A lining is wanted for the pivot hole in a drone's folding propeller blade.

- The blade is injection-moulded in glass-filled nylon. Round the hole its root is 9 mm thick, with a flat boss 19 mm across.
- The pivot is a stainless bush, 9.95 mm in diameter.
- Friction washers, 10.5 mm inside and 20 mm outside, press on both faces of the boss.
- The blade swings through up to 180° by hand when it is folded, and otherwise stays still on the bush.
- At full speed it pulls on the pivot with 3.5 kN.
- The lining must neither turn nor creep in the nylon, in rain and spray.
- Yearly need: 1,600.

Bare nylon on the bush would see 3,500 / (9.95 × 9) = 39 MPa at full speed. A metal ring of 14 mm outside lowers this to 28 MPa and leaves 2.5 mm of boss around it.

Brass C360 suits the job: it turns fast from bar, slides well on stainless steel and does not rust. The ring goes into the blade's mould and the nylon flows round it. A smooth ring would be held only by the nylon's grip and could work loose. So the outside has a diamond knurl, DIN 82 RGE 0.8: 0.8 mm pitch over the whole length, 14 mm across the crests. The nylon fills it, and the ring can neither turn nor slip out. The knurl is rolled on a 13.5 mm blank before the ring is bored, so that the pressure can't close the bore. The model shows only a plain cylinder over its crests, so before the ring is made its drawing must call for the knurl in a note, as is usual.

The length is 9 mm, flush with both faces of the boss, so the washers bear on one flat surface. The bore is 10 mm, which gives the bush 0.05 mm to turn in. One end of the bore has a chamfer that guides the bush in.

The model, in FreeCAD:

```python
"""Blade eye. Knurled, and moulded into the root, it spreads the pull of the bush and turns on it. The knurl is not drawn: the outside is a plain cylinder over its crests."""

import FreeCAD as App
import Part
from FreeCAD import Vector

LEAD_IN = 0.5
ROOT_H = 9
BLADE_EYE_D = 14  # across the crests of the knurl: diamond, DIN 82 RGE 0.8, over the whole length; the drawing must carry this note
BLADE_BORE = 10


def bore(d):
    """Cutter for a bore right through the eye."""
    return Part.makeCylinder(d / 2, ROOT_H + 2, Vector(0, 0, -ROOT_H / 2 - 1))


def lead_in(d):
    """Cutter for the chamfer at the lower mouth of a bore."""
    return Part.makeCone(d / 2 + LEAD_IN, d / 2 - 1, LEAD_IN + 1, Vector(0, 0, -ROOT_H / 2))


eye = Part.makeCylinder(BLADE_EYE_D / 2, ROOT_H, Vector(0, 0, -ROOT_H / 2))
eye = eye.cut(bore(BLADE_BORE)).cut(lead_in(BLADE_BORE))

result = eye
Part.show(result)
```
